A slotted air cylinder needs a strip that seals its slot from inside. The strip lies on a flat 15 mm above the bore axis and 11.1 mm wide; the gap in the flat is 6 mm, or 6.8 mm between the tangent lines of its rounded lips. At 8 bar the barrel gives and the gap spreads by 0.3 mm. Air presses the strip on at 8 bar, with brief peaks of about 21 bar near the ends.

A travelling web, 64 mm long, peels it 4.4 mm down on 85 mm radii at up to 2 m/s, and polyurethane piston seals slide along its underside. When the air is off, magnets in the slot must hold it up. Clamps in the end caps grip it out to 621.5 mm each side of the aluminium barrel's middle, from -10 to 60 °C. The yearly need is 5,000.

The strip has to be stiff across the gap, flexible along its length and magnetic. Hard-rolled stainless 301 is all three, and it comes off a coil.

Thickness is a compromise. At 0.3 mm, 8 bar over the spread gap's 7.1 mm gives 0.75 x 0.8 x (7.1/0.3)² = 340 MPa, and bending on 85 mm adds about 340 MPa at the web. The 21 bar peaks reach about 880 MPa on the same span, close to the fatigue limit. If the barrel's ends give in proportion to the pressure, the span grows to 7.6 mm and the peaks reach about 1,010 MPa, beyond that limit, so this needs a life test.

A width of 11 mm laps the gap by 2.5 mm a side, or 2.35 mm when it has spread, and still fits the flat. The lower edges are ground over 1.9 mm to a feather 0.03 mm thick, because a square edge would leave a 0.3 mm step for the piston seals to leak past. The top stays flat for sealing. Feathers this thin cut like a knife, and the strip is drawn taut and trimmed by hand. So a note for the drawing, written beside their size in the model, warns of them and calls for cut-resistant gloves. The bow round the web is elastic: free, the strip is straight. It is cut long and trimmed after it has been drawn taut.

The model, in build123d:

```python
"""Sealing band. As it lies in the cylinder: bowed elastically under the web.

x = 0 is the web's middle, drawn 411 mm to the -x side of the barrel's middle; z = 0 is the bore's axis.
"""

from math import copysign, cos, radians, sin
from build123d import *

LENGTH = 1250
CARRIAGE_X = -411  # where the web's middle stands, from the middle of the barrel
SIDES = (1, -1)
CAP_L = 31
BARREL_HALF = LENGTH / 2 - CAP_L
BORE_FLAT = 15
WEB_HALF = 32
SEAL_BAND_W, SEAL_BAND_T, SEAL_BAND_IN_CAP = 11, 0.3, 27.5
FEATHER_W, FEATHER_TIP = 1.9, 0.03  # note for the drawing: "Edges cut like a knife. Wear cut-resistant gloves to handle, tighten and trim."
SEAL_BAND_UNDERSIDE = BORE_FLAT - SEAL_BAND_T
SEAL_BAND_RUN = dict(level=SEAL_BAND_UNDERSIDE, rise=-4.4, radius=85, angle=12.5)


def both_sides(half):
    return [*half, *((-y, z) for y, z in reversed(half))]


def band_line(end, level, rise, radius, angle, lift=0):
    """A band's underside from the web's middle out to x = end; with lift, a line that much above it."""
    up, out = copysign(1, rise), copysign(1, end)
    straight = (abs(rise) - 2 * radius * (1 - cos(radians(angle)))) / sin(radians(angle))
    with BuildLine() as line:
        flat = Line((0, level + rise + lift), (out * WEB_HALF, level + rise + lift))
        leave = JernArc(flat @ 1, (out, 0), radius + up * lift, -up * out * angle)
        slope = Line(leave @ 1, leave @ 1 + (leave % 1) * straight)
        land = JernArc(slope @ 1, slope % 1, radius - up * lift, up * out * angle)
        Line(land @ 1, (end, level + lift))
    return line.line


def band_ends(in_cap):
    return [side * (BARREL_HALF + in_cap) - CARRIAGE_X for side in SIDES]


def sealing_band_section():
    """Flat on top, where it lies on the seat; the feathers are ground from below."""
    edge = SEAL_BAND_W / 2
    with BuildSketch() as section:
        Polygon(*both_sides([(edge - FEATHER_W, SEAL_BAND_UNDERSIDE), (edge, BORE_FLAT - FEATHER_TIP), (edge, BORE_FLAT)]), align=None)
    return section.sketch


section = Plane.YZ * Pos(0, SEAL_BAND_RUN["rise"]) * sealing_band_section()
paths = [Plane.XZ * band_line(end, **SEAL_BAND_RUN) for end in band_ends(SEAL_BAND_IN_CAP)]
with BuildPart() as band:
    for path in paths:
        sweep(section, Wire(path.edges()))

result = band.part
```
